At the front of a work platform a rail joins the two handrails and carries the control console.

- It fits between the handrails, whose inner faces are 440 mm apart. They are 30 mm square, and the rail lies level with them above and below.
- The console stands on top. It has captive M5 nuts 70 mm to the left and right of the middle, and its screws must come from below. They are button heads, 9.5 mm wide, only 10 mm long.
- Two stiffening plates are welded under the rail, 133.5 mm from the middle.
- A worker pushes forward on the rail with 500 N.
- No screw head may stick out where a hand could catch it.
- Yearly volume: 200, for use in damp air.

A 10 mm screw can't reach through a 30 mm rail, so the heads have to sit inside it. I use 30 x 30 x 2 square tube in S355, sawn to 440 mm. At each screw the top wall has a hole of 5.5 mm, and the bottom wall one of 12 mm, through which the 9.5 mm head and its key pass. The head then clamps the top wall alone, and nothing sticks out below.

All four holes lie on the middle line of the upper and lower walls. For a forward push that is the neutral line, so they cost almost no strength: 500 N x 440 / 4 = 55 N m gives about 30 MPa.

They are drilled in a jig, so that upper and lower holes line up, and stay clear of the welded plates. Powder coat protects the outside. It doesn't reach the bore, which the 12 mm holes leave open to the damp air, so cavity wax is sprayed in through them after coating.

The part in CadQuery (millimetres):

```python
"""Console rail, drawn on end: z runs along it to the right, y points up and x forward. So AFT drills down through the top wall, and FORE up through the bottom one."""

import cadquery as cq

FORE = (0, 1, 0)
AFT = (0, -1, 0)
UP = (0, 0, 1)
CLEAR = {3: 3.4, 4: 4.5, 5: 5.5, 6: 6.6, 8: 9, 10: 11, 12: 13.5}  # ISO 273 medium
TRACK_X = 250
TUBE, TUBE_T, TUBE_R = 30, 2, 4
POST_X = TRACK_X - TUBE / 2
CONSOLE_SCREW_X = (-70, 70)


def holes(d, y, way, depth):
    return (
        cq.Workplane(cq.Plane(origin=(0, y, 0), xDir=UP, normal=way))
        .pushPoints([(x, 0) for x in CONSOLE_SCREW_X])
        .circle(d / 2)
        .extrude(depth)
    )


def plain_tube(length):
    bore = TUBE - 2 * TUBE_T
    inside = cq.Workplane("XY").box(bore, bore, length).edges("|Z").fillet(TUBE_R - TUBE_T)
    return cq.Workplane("XY").box(TUBE, TUBE, length).edges("|Z").fillet(TUBE_R).cut(inside)


def make_cross_rail():
    return plain_tube(2 * POST_X - TUBE)


HEAD_HOLE = 12  # the console screws go in through it

result = (
    make_cross_rail()
    .cut(holes(CLEAR[5], TUBE / 2, AFT, TUBE_T))
    .cut(holes(HEAD_HOLE, -TUBE / 2, FORE, TUBE_T))
)
```
